A propeller motor with a tail boom through its middle must be held behind a bulkhead. Datum: the boom's axis and the bulkhead's rear face; sizes in mm, measured aft.

- The motor's flange is 24 across and 3 thick, with its front face at 11.5. A 12 mm collar stands 1.5 ahead of it.
- The flange has four M2 threads on a 19 mm circle, at 45° to the vertical.
- Air and leads pass its 2.5 mm holes at 9 radius, in groups of three spanning 40°, centred above, below, left and right.
- The bulkhead has M2 nuts at 16.6 radius, above, below, left and right.
- The rotor, 28.4 across, starts at 16.3. From 29 it carries the propeller's hub, whose two opposite forks are 12.3 wide and reach 19.6 from the axis. The motor must come off from behind.
- A plug 11 wide and 5.2 high reaches 6 behind the bulkhead, centred 9.8 below the axis.
- The boom centres the motor; the mount must not fight it.
- Thrust 9 N, torque 0.11 N m.
- Stay within a 42 mm circle.
- 3,000 a year.

The mount is a short square tube that stands on a corner. This puts its four corners at the bulkhead's nuts and leaves the middle open for plug, leads and air. It is injection-moulded in PA6-GF30, which stays stiff beside a warm motor.

The sides taper from 30 to 28 mm, with 1.5 mm walls. A 1.5 mm web carries the flange. It has a 12.1 mm hole for the collar, four 2.2 mm screw holes, and four curved slots that match the flange's groups of holes. Between the corners, a rim rises 4 mm beside the flange.

Long M2 screws run through bosses in the corners. A 3.8 mm head at 16.6 mm radius passes the 14.2 mm rotor with 0.5 mm to spare. The propeller is first turned so that its hub's forks stand between the screws. The holes are at least 2.4 mm, so the boom settles the motor's position before the screws are tightened. Torque loads each screw with only 110 / (4 × 16.6) = 1.7 N.

Each side has an 8 × 1.6 mm vent, formed by a slide.

The part in FreeCAD (millimetres):

```python
"""Motor mount. Origin: the boom's axis at the front face of the motor's flange, 11.5 behind the bulkhead; z runs aft. It is drawn with its sides along x and y, and fitted turned by 45 degrees, on a corner. Its corner screws are driven from behind, past the rotor."""

import math
import FreeCAD as App
import Part
from FreeCAD import Vector

DRAFT = 1
PLATE = 1.5
MOTOR_BULKHEAD_X = 375.5
M2_CLEAR = 2.2
FLANGE_X = 388.5
MOUNT_L, MOUNT_RIM, MOUNT_SIDES, MOUNT_R, MOUNT_WALL, MOUNT_VENT = FLANGE_X - MOTOR_BULKHEAD_X - PLATE, 4, (30, 28), 3, 1.5, (8, 1.6)
MOUNT_SCREW_R, MOUNT_SEAT, MOUNT_HOLE, CORNERS = 16.6, 1.5, 2.4, (45, 135, 225, 315)  # the holes let the boom centre the motor
FLANGE_D = 24
BOLT_R = 9.5
BOSS_D = 4.6
PHASE_R = 9
PHASE_ANGLES = (250, 270, 290)
PHASE_HOLE = 2.5
COLLAR_D = 12
SPIGOT_L = 1.5

ORIGIN = Vector(0, 0, 0)
Z = Vector(0, 0, 1)


def polar(radius, angle):
    return radius * math.cos(math.radians(angle)), radius * math.sin(math.radians(angle))


def block(x0, x1, y0, y1, z0, z1):
    return Part.makeBox(x1 - x0, y1 - y0, z1 - z0, Vector(x0, y0, z0))


def mount_section(z, wall=0):
    share = (z + MOUNT_L) / (MOUNT_L + MOUNT_RIM)
    side = MOUNT_SIDES[0] + (MOUNT_SIDES[1] - MOUNT_SIDES[0]) * share
    radius = MOUNT_R - wall
    reach = math.sqrt(2) * (side / 2 - wall - radius)
    arcs = [Part.makeCircle(radius, Vector(*polar(reach, a), z), Z, a - 45, a + 45) for a in CORNERS]
    edges = []
    for arc, following in zip(arcs, arcs[1:] + arcs[:1]):
        edges += [arc, Part.makeLine(arc.valueAt(arc.LastParameter), following.valueAt(following.FirstParameter))]
    return Part.Wire(edges)


def mount_vents(reach=2):
    width, high = MOUNT_VENT
    vent = block(FLANGE_D / 2 - 0.5, MOUNT_SIDES[0] / 2 + reach, -width / 2, width / 2, 0.6, 0.6 + high)
    return [vent.rotated(ORIGIN, Z, a) for a in (0, 90, 180, 270)]


def mount_holes():
    """For the four screws in its corners."""
    return [Part.makeCone(MOUNT_HOLE / 2 + (MOUNT_L + MOUNT_SEAT) * math.tan(math.radians(0.6 * DRAFT)), MOUNT_HOLE / 2, MOUNT_L + MOUNT_SEAT, Vector(*polar(MOUNT_SCREW_R, a), -MOUNT_L))
            for a in CORNERS]


def mount_bosses():
    height = MOUNT_L - SPIGOT_L + 0.1
    radius = BOSS_D / 2 + 0.1
    return [Part.makeCone(radius, radius + height * math.tan(math.radians(DRAFT)), height, Vector(*polar(MOUNT_SCREW_R - 0.35, a), -MOUNT_L))
            for a in CORNERS]


def mount_seats():
    middle = MOUNT_SCREW_R + BOSS_D / 2
    sections = []
    for rise in (0, MOUNT_RIM):
        grow = rise * math.tan(math.radians(DRAFT))
        x0, x1 = middle - BOSS_D - grow, middle + BOSS_D + grow
        y = 1.5 * BOSS_D + grow
        z = MOUNT_SEAT + rise
        sections.append(Part.makePolygon([Vector(x0, -y, z), Vector(x1, -y, z), Vector(x1, y, z), Vector(x0, y, z), Vector(x0, -y, z)]))
    seat = Part.makeLoft(sections, True)
    return [seat.rotated(ORIGIN, Z, a) for a in CORNERS]


def lead_slots():
    """For the leads and the cooling air."""
    half = (PHASE_ANGLES[-1] - PHASE_ANGLES[0]) / 2
    radius = (PHASE_HOLE + 0.2) / 2
    outline = Part.Wire([
        Part.makeCircle(PHASE_R + radius, ORIGIN, Z, -half, half),
        Part.makeCircle(radius, Vector(*polar(PHASE_R, half), 0), Z, half, half + 180),
        Part.makeCircle(PHASE_R - radius, ORIGIN, Z, -half, half),
        Part.makeCircle(radius, Vector(*polar(PHASE_R, -half), 0), Z, 180 - half, 360 - half),
    ])
    slot = Part.Face(outline).extrude(Vector(0, 0, -SPIGOT_L))
    return [slot.rotated(ORIGIN, Z, a) for a in CORNERS]


mount = Part.makeLoft([mount_section(-MOUNT_L), mount_section(MOUNT_RIM)], True)
mount = mount.cut(Part.makeLoft([mount_section(-MOUNT_L, MOUNT_WALL), mount_section(-SPIGOT_L, MOUNT_WALL)], True))
recess_r = FLANGE_D / 2 + 0.6
mount = mount.cut(Part.makeCone(recess_r, recess_r + MOUNT_RIM * math.tan(math.radians(DRAFT)), MOUNT_RIM))
mount = mount.fuse(mount_bosses()).removeSplitter()
mount = mount.cut(mount_seats())
mount = mount.cut(mount_holes())

openings = [Part.makeCylinder(COLLAR_D / 2 + 0.05, SPIGOT_L, Vector(0, 0, -SPIGOT_L))]
openings += [Part.makeCylinder(M2_CLEAR / 2, SPIGOT_L, Vector(*polar(BOLT_R, a), -SPIGOT_L)) for a in (0, 90, 180, 270)]
openings += lead_slots()
mount = mount.cut(openings)
mount = mount.cut(mount_vents())

result = mount.removeSplitter()
Part.show(result)
```
